On the press that tests sofa armrests, a round pressing disc hangs from a hinge pin. Please design the piece between them.

Measure from the pin's axis, which lies level. Above is a steel eye, 24 mm wide, with a bushed 12 mm bore. Its end is a flat 12.8 mm across, 15 mm below the axis, with flanks coned at 12 degrees. The disc must tilt freely, then stop against those flanks at 12 degrees either way. The pin is 12 mm in diameter and holds 60.2 mm between its head and its clip.

The disc's flat back lies 110 mm below the axis. It has a central M12 thread, 20 mm deep.

Load is 300 N downward in the test and 750 N if the air regulator runs to its limit, for 100,000 strokes at a time. One a machine, 60 a year.

A fork on a solid shank does this in one piece. I saw it from 6061 flat bar, 60 × 50 mm, and mill the rest. Sixty a year don't justify a casting that would need the same machining.

The 60 mm width leaves 0.2 mm of play in the pin's grip. Extruded bar can come half a millimetre wider, and the clip would then miss its groove, so I mill any bar that is over 60 mm down to it. The fork's gap is 24.4 mm, so the eye has 0.2 mm on each side. Its floor lies 16 mm below the axis, where the eye's coned flank comes to rest along its length at 12 degrees; the stop is then a line and not a point.

The pin hole is reamed to 12 mm through both lugs. They are 35.6 mm thick together, so 750 N presses on them with under 2 MPa.

Below, an M12 thread 20 mm deep takes a stud into the disc. The block is tumbled and anodised.

CAD program (FreeCAD, mm):

```python
"""Foot block."""

import FreeCAD as App
import Part
from FreeCAD import Vector

X, Z = Vector(1, 0, 0), Vector(0, 0, 1)
PITCH = {3: 0.5, 4: 0.7, 5: 0.8, 6: 1, 8: 1.25, 10: 1.5, 12: 1.75}
TAP_DRILL = {4: 3.3, 5: 4.2, 6: 5, 8: 6.8, 10: 8.5, 12: 10.2}
LEAD_IN = 0.5

EYE_FLOOR, EYE_WIDTH = 16, 24
DROP = 110
LUGS = (60, 50)
LUG_TOP, LUG_CHAMFER, SIDE_PLAY = 15, 7, 0.2
PIN_D = 12
FOOT_THREAD = 20


def block(dx, dy, zs):
    """A box centred on the z axis, between two heights."""
    return Part.makeBox(dx, dy, zs[1] - zs[0], Vector(-dx / 2, -dy / 2, zs[0]))


def fit_hole(d, depth, mouth, way):
    """A plain hole with a lead-in at its mouth."""
    r = d / 2
    return [Part.makeCylinder(r, depth, mouth, way),
            Part.makeCone(r + LEAD_IN, r, LEAD_IN, mouth, way)]


def blind_thread(d, depth, mouth, way):
    """A blind tapped hole from its mouth."""
    core, drilled = TAP_DRILL[d] / 2, depth + 2.5 * PITCH[d]
    return [Part.makeCylinder(core, drilled, mouth, way),
            Part.makeCone(core, 0, 0.6 * core, mouth + way * drilled, way),
            Part.makeCylinder(d / 2, depth, mouth, way)]


piece = block(*LUGS, (-DROP, LUG_TOP))
top_edges = [e for e in piece.Edges
             if abs(e.CenterOfMass.z - LUG_TOP) < 1e-6
             and abs(abs(e.CenterOfMass.y) - LUGS[1] / 2) < 1e-6]
piece = piece.makeChamfer(LUG_CHAMFER, top_edges)

# This block swings freely on its eye.
clevis_gap = EYE_WIDTH + 2 * SIDE_PLAY
piece = piece.cut(block(clevis_gap, LUGS[1], (-EYE_FLOOR, LUG_TOP)))

holes = [*fit_hole(PIN_D, LUGS[0], Vector(LUGS[0] / 2, 0, 0), -X),
         *blind_thread(12, FOOT_THREAD, Vector(0, 0, -DROP), Z)]
for hole in holes:
    piece = piece.cut(hole)

result = piece.removeSplitter()
Part.show(result)
```
